The brush head of a cleaning robot is built on one cross beam. Distances forwards are from the head's hinge axis, sideways from the middle. The beam joins two end plates whose inner faces are 1,120 mm apart, each with 5.5 mm holes 49 mm forwards, 10 mm above and below the centre line. On its rear face it carries hinge feet at ±268 mm, spray arms at ±220 mm and a height-stop finger at the middle, all to be lined up at assembly. The brush motor behind it reaches to 26 mm, and the brush in front begins at 74 mm. The finger is pushed forwards with 230 N, which the hinges hold. It works in spray, and 400 are made a year.

Several parts must be lined up along the beam, so slotted profile suits better than a drilled tube. A 20 × 40 mm 6063-T6 section lies from 39 to 59 mm forwards, leaving 13 mm to the motor and 15 mm to the brush.

The 230 N at mid-span bends it between the hinges with 230 × 0.536 / 4 = 31 N m, about its weaker axis. With a section modulus of roughly 1,300 mm³ that is 24 MPa, and it bows by under 1 mm.

It is sawn to 1,120 mm, so its length sets the distance between the end plates. The profile's two core holes lie at ±10 mm and are tapped M5, 14 mm deep, at both ends; two of each plate's screws go straight into them. The rear slots are left whole from end to end: the hinge feet, spray arms and finger all hold on nuts in the slots, within ±293 mm of the middle, so counterbores further out would seat nothing and only add machining. The beam is anodised against the spray.

The part in CadQuery (millimetres):

```python
"""Head beam. The origin is the beam's middle, 49 mm forwards of the hinge axis; x runs along the beam, +y to the rear and z up."""

import cadquery as cq

LEFT, RIGHT = -1, 1
SIDES = (LEFT, RIGHT)

RAIL_W = 20
RAIL_H = 40
SLOT_OFF = 10
LIP = 1.6
CORE_D = 4.2
SLOT = [(3.1, 0), (3.1, LIP), (5.5, LIP), (5.5, 3.4), (2.8, 6.1)]  # half a slot: across, depth
VOID = [(8.3, 2.9), (6, 2.9), (2.8, 6.1)]
SLOTS = (-SLOT_OFF, SLOT_OFF)
BEAM_Y = 560
TAP_D = 5  # M5 in the rail's cores
TAP_DEPTH = 14


def rail_outline():
    """Across, up."""
    w, h = RAIL_W / 2, RAIL_H / 2
    slot = [(-a, d) for a, d in SLOT] + SLOT[::-1]
    half = [(w - 1, -h), (w, 1 - h), *[(w - d, z + a) for z in SLOTS for a, d in slot], (w, h - 1), (w - 1, h), *[(-a, h - d) for a, d in slot]]
    return half + [(-u, -v) for u, v in half]


def rail_void():
    half = VOID + [(-u, v) for u, v in VOID[::-1]]
    return half + [(-u, -v) for u, v in half]


start = -BEAM_Y
end = BEAM_Y
cores = [(0, z) for z in SLOTS]

profile = (
    cq.Workplane("YZ", origin=(start, 0, 0))
    .polyline(rail_outline()).close()
    .polyline(rail_void()).close()
    .pushPoints(cores).circle(CORE_D / 2)
    .extrude(end - start)
)

# tapped holes in both ends
for s in SIDES:
    taps = (
        cq.Workplane("YZ", origin=(s * BEAM_Y, 0, 0))
        .pushPoints(cores).circle(TAP_D / 2)
        .extrude(-s * TAP_DEPTH)
    )
    profile = profile.cut(taps)

result = profile
```
